Gas leaves our benchtop turbo pump through this fitting and goes on to the backing pump by a KF16 hose. Depths and distances are from the flat on the aluminium pump body.

The body has an M16 x 1.5 hole, threaded to 21 mm deep. Its mouth is a counterbore, 21.5 mm wide and 1.5 mm deep, for a 17 x 2 mm O-ring. Further in, a 7 mm gas duct crosses the hole; its near side is 23.5 mm deep.

The hose's centring ring meets our face 22 mm out from the flat, on the hole's axis. Its clamp reaches back to 16.5 mm from the flat. Users take the hose off by hand, so the clamped faces see repeated use.

Inside there are a few millibar and some mineral oil vapour, and each pump is leak tested with helium. We build 1,500 pumps a year, with one fitting each.

Every important face here is round and on one axis: thread, O-ring stop, bore and KF16 rim. The fitting is turned from 304 bar, and only two spanner flats are milled. Bare stainless suits the vacuum and stands up to repeated clamping.

The bore is 10 mm, or 79 mm², twice the 38 mm² of the duct before it, so the port isn't the narrowest place. At the thread relief, 13.8 mm across, it leaves a 1.9 mm wall. The threaded stub is 18.5 mm long and ends 5 mm short of the duct.

A 27 mm collar covers the 21.5 mm counterbore and lands on metal all round, which fixes the O-ring's squeeze at 0.5 mm in 2, or 25%. The flats are 24 mm apart on this collar. It is 3.5 mm thick, so 13 mm stays free between it and the clamp. A 20 mm neck carries the rim out to 22 mm.

The model, in OpenSCAD:

```openscad
// Backing port.

$fn = 96;

PORT_STUB = 18.5;
BACKING_L = 22;
STUB_RELIEF = [6.9, -2.5, 0];  // root radius, from z, to z
BACKING_D = 10;
PORT_FLATS = 24;
eps = 0.01;

function stub(length) = [[6.8, -length], [8, 1.2 - length], [8, 0]];

// The outside of an ISO 2861 flange whose face is at z: 3 at the rim, 15 degrees behind.
function kf_rim(d, neck, z) =
    [[neck, z - 3 - (d / 2 - neck) * tan(15)], [d / 2, z - 3], [d / 2, z]];

function port_outside(length) = concat(
    stub(PORT_STUB),
    [[13.5, 0], [13.5, 3.5], [10, 3.5], [10, length - 6]],
    kf_rim(30, 10, length)  // KF16
);

function port_inside(length, bore) =
    [[8.6, length], [8.6, length - 2.5], [bore / 2, length - 2.5], [bore / 2, -PORT_STUB]];

// Half a section of a groove, (radius, height), open to the outside.
module groove(root, z0, z1) {
    translate([root, z0]) square([30, z1 - z0]);
}

module fitting(length, bore) {
    difference() {
        rotate_extrude()
            difference() {
                polygon(concat(port_outside(length), port_inside(length, bore)));
                groove(STUB_RELIEF[0], STUB_RELIEF[1], STUB_RELIEF[2]);
            }

        // spanner flats
        for (y = [-1, 1] * (PORT_FLATS + 4) / 2)
            translate([-10, y - 2, -eps]) cube([20, 4, 4 + eps]);
    }
}

fitting(BACKING_L, BACKING_D);
```
